- Centre of a robot welding torch: passes wire, argon and current on to a removable neck.
- Datum: its top face and the torch axis; depths run downward.
- An insulating housing with a 50 mm bore surrounds depth 0 to 22. An insulating sleeve with a 32 mm bore follows to 136, clocked by a 4 mm pin 20.5 mm off axis.
- A 12.7 mm copper tube brings current and gas from the side opposite that pin, at depth 12.
- From above comes a 4 mm wire liner, sealed by an O-ring in an 11 mm bore.
- The neck seats at depth 154 with an 18 mm spigot, 20 mm long. An M32 × 1.5 union nut holds it, and a 3 mm pin 12 mm off axis, on the same side as the 4 mm pin, clocks it.
- 195 A rms; weight loads the wrist.
- Yearly: 400.

The part is round, threaded and full of bores, so it is turned from free-cutting brass. The smallest section, at the thread relief, is still about 440 mm². At 195 A that is under 0.5 A/mm², so pure copper would gain nothing.

A 50 mm collar, 22 mm long, is trapped between housing and sleeve and carries the torch's pull. It is also thick enough for the tube's seat, bored 16 mm deep for brazing. A 5 mm hole leads the gas on into the centre bore.

That bore is 11 mm at the top, for the liner's O-ring. Below depth 46 it opens to 17 mm, which gives the gas room and takes about 100 g off the wrist. The lower end has the 18 mm socket and a flat face that passes current to the neck. Both pin holes are reamed.

CAD program (build123d, mm):

```python
"""Torch core. Carries wire, gas and current to the neck. z = 0 is the top of the torch, 104 above this part's top face"""

import math
from collections import namedtuple
from build123d import *

FLOOR = Location()
LEAD_IN = 0.5
SLIP = 0.04
POINT = math.tan(math.radians(20)) / 2          # height of a 140 degree drill point, in diameters
JIG_POINT = math.tan(math.radians(31)) / 2      # and of the drill press's 118 degree point
PITCH = {3: 0.5, 4: 0.7, 5: 0.8, 6: 1, 8: 1.25, 10: 1.5, 12: 1.75, 16: 2}
HOUSING_END = -126
POWER_Z = -116
SLEEVE_END = -240
CORE_D = 32
CORE_COLLAR = 50
CORE_BORE = 11
CORE_END = -258
NECK_SPIGOT = 18
NECK_SOCKET = 20
CORE_DOWEL_AT, NECK_PIN_AT = (-20.5, 0), (-12, 0)
TUBE_START = 9
POWER_D = 12.7


def closed(arcs):
    """A face from arcs (start, middle, end) and single points, joined by straight lines."""
    edges = []
    for arc, following in zip(arcs, arcs[1:] + arcs[:1]):
        if len(arc) == 3:
            edges.append(Edge.make_three_point_arc(*arc))
        if (arc[-1] - following[0]).length > 1e-6:
            edges.append(Edge.make_line(arc[-1], following[0]))
    face = Face(Wire(edges))
    return face if face.normal_at().Z > 0 else closed([arc[::-1] for arc in arcs[::-1]])


def contour(corners, grow=0):
    """An outline through corners (u, v) or (u, v, radius). Listed anticlockwise, it can grow outward."""
    points, arcs = [Vector(c[0], c[1]) for c in corners], []
    for k, corner in enumerate(corners):
        a, b = (points[k] - points[k - 1]).normalized(), (points[(k + 1) % len(points)] - points[k]).normalized()
        turn = math.atan2(a.cross(b).Z, a.dot(b))
        p = points[k] + Vector((a + b).Y, -(a + b).X) * (grow / (1 + a.dot(b)))
        if len(corner) < 3:
            arcs.append((p,))
            continue
        r = max(corner[2] + math.copysign(1, turn) * grow, min(corner[2], 3))
        run = r * math.tan(abs(turn) / 2)
        arcs.append((p - a * run, p + (b - a).normalized() * (math.hypot(r, run) - r), p + b * run))
    return closed(arcs)


def disc(d, at=(0, 0)):
    return Face(Wire.make_circle(d / 2, Plane((*at, 0))))


def broken(profile, edge=LEAD_IN):
    """A turned profile of (diameter, level) with its square outside corners chamfered."""
    points = [Vector(d / 2, z) for d, z in profile]
    sense = math.copysign(1, sum(a.cross(b).Z for a, b in zip(points, points[1:] + points[:1])))
    out = []
    for k, p in enumerate(points):
        a, b = p - points[k - 1], points[(k + 1) % len(points)] - p
        square = sense * a.normalized().cross(b.normalized()).Z > 0.99 and p.X > 2.5 and min(a.length, b.length) > 2.4 * edge
        out += [p - a.normalized() * edge, p + b.normalized() * edge] if square else [p]
    return [(2 * p.X, p.Y) for p in out]


ACROSS = {"X": Plane.YZ, "Y": Plane.XZ, "Z": Plane.XY}


def point(axis, level, at=(0, 0)):
    return Vector({"X": (level, *at), "Y": (at[0], level, at[1]), "Z": (*at, level)}[axis])


def prism(sketch, axis, start, end, draft=0, edge=0):
    """The sketch extruded from start to end, leaning in by draft, its far edge rounded."""
    rise = Vector(0, 0, abs(end - start))
    solid = Solid.extrude_taper(sketch, rise, draft) if draft else Solid.extrude(sketch, rise)
    if edge:
        solid = solid.fillet(edge, solid.faces().sort_by(Axis.Z)[-1].edges())
    if point(axis, end - start).dot(ACROSS[axis].z_dir) < 0:
        solid = solid.mirror(Plane.XY)
    return Pos(point(axis, start)) * ACROSS[axis].location * solid


def spin(profile, axis="Z", at=(0, 0), mode=Mode.ADD):
    """Revolves corners (diameter, level) or (diameter, level, radius)."""
    along, out = point(axis, 1), ACROSS[axis].x_dir
    section = Plane(point(axis, 0, at), out, out.cross(along)) * contour([(c[0] / 2, *c[1:]) for c in profile])
    revolve(section, Axis(point(axis, 0, at), along), mode=mode)


Cut = namedtuple("Cut", "kind axis top end size places on", defaults=([(0, 0)], FLOOR))


def drilled_to(cut):
    return cut.end + math.copysign(3 * PITCH[cut.size], cut.end - cut.top) if cut.kind == "tap" else cut.end


def core_size(d):
    return round(d - PITCH[d] + 0.01, 1)


def ream_drill(d):
    return round(d - (0.5 if d > 13 else 0.2), 1)


def removed(cut):
    """What one machined feature takes away at each of its places."""
    if isinstance(cut.size, Face):
        shape = prism(cut.size, cut.axis, cut.top, cut.end)
    elif cut.kind == "back face":
        shape = prism(disc(2 * cut.size).make_holes([disc(cut.size).outer_wire()]), cut.axis, cut.top, cut.end)
    else:
        inward, d = math.copysign(1, cut.end - cut.top), cut.size
        profile = [(d, cut.top), (d, cut.end), (0, cut.end)]
        if cut.kind in ("bore", "lead-in"):
            profile[:1] = [(d + 2 * LEAD_IN, cut.top), (d, cut.top + inward * LEAD_IN)]
        if cut.kind == "tap":
            profile[2:] = [(core_size(d), cut.end), (core_size(d), drilled_to(cut)), (0, drilled_to(cut))]
        if cut.kind == "ream" and d > 13:      # under smaller reamers the drill's point is left off
            profile[2:] = [(ream_drill(d), cut.end), *cone(ream_drill(d), 0, cut.end + inward, inward)]
        if cut.kind in ("drill", "tap", "mark"):
            profile[-1] = (0, drilled_to(cut) + inward * profile[-2][0] * (JIG_POINT if cut.kind == "mark" else POINT))
        with BuildPart(mode=Mode.PRIVATE) as hole:
            spin([(0, cut.top), *profile], cut.axis)
        shape = hole.solid()
    return [cut.on * Pos(point(cut.axis, 0, at)) * shape for at in cut.places]


def machine(cuts):
    if cuts:
        add([shape for cut in cuts.values() for shape in removed(cut)], mode=Mode.SUBTRACT)


def cone(wide, narrow, level, way):
    """The step that a drill's point leaves, running on along way."""
    return [(wide, level), (narrow, level + way * (wide - narrow) * POINT)]


CORE_TOP = -104
TORCH_CORE = broken([(CORE_BORE, CORE_TOP), (CORE_COLLAR - SLIP, CORE_TOP), (CORE_COLLAR - SLIP, HOUSING_END), (CORE_D, HOUSING_END), (CORE_D, SLEEVE_END + 2),
                     (CORE_D - 2.3, SLEEVE_END + 2), (CORE_D - 2.3, SLEEVE_END - 2), (CORE_D, SLEEVE_END - 2), (CORE_D, CORE_END),
                     (NECK_SPIGOT, CORE_END), (NECK_SPIGOT, CORE_END + NECK_SOCKET + 1), (17, CORE_END + NECK_SOCKET + 1), *cone(17, CORE_BORE, -150, 1)])
CORE_CUTS = {"tube seat": Cut("recess", "X", CORE_COLLAR / 2, TUBE_START, POWER_D + 0.1, [(0, POWER_Z)]),
             "gas way": Cut("drill", "X", TUBE_START, 3, 5, [(0, POWER_Z)]),
             "dowel": Cut("ream", "Z", CORE_TOP, HOUSING_END - 1, 4, [CORE_DOWEL_AT]),
             "neck pin": Cut("ream", "Z", CORE_END, CORE_END + 6, 3, [NECK_PIN_AT])}
profile = TORCH_CORE
cuts = CORE_CUTS

with BuildPart() as piece:
    spin(profile)
    machine(cuts)

result = piece.part
```
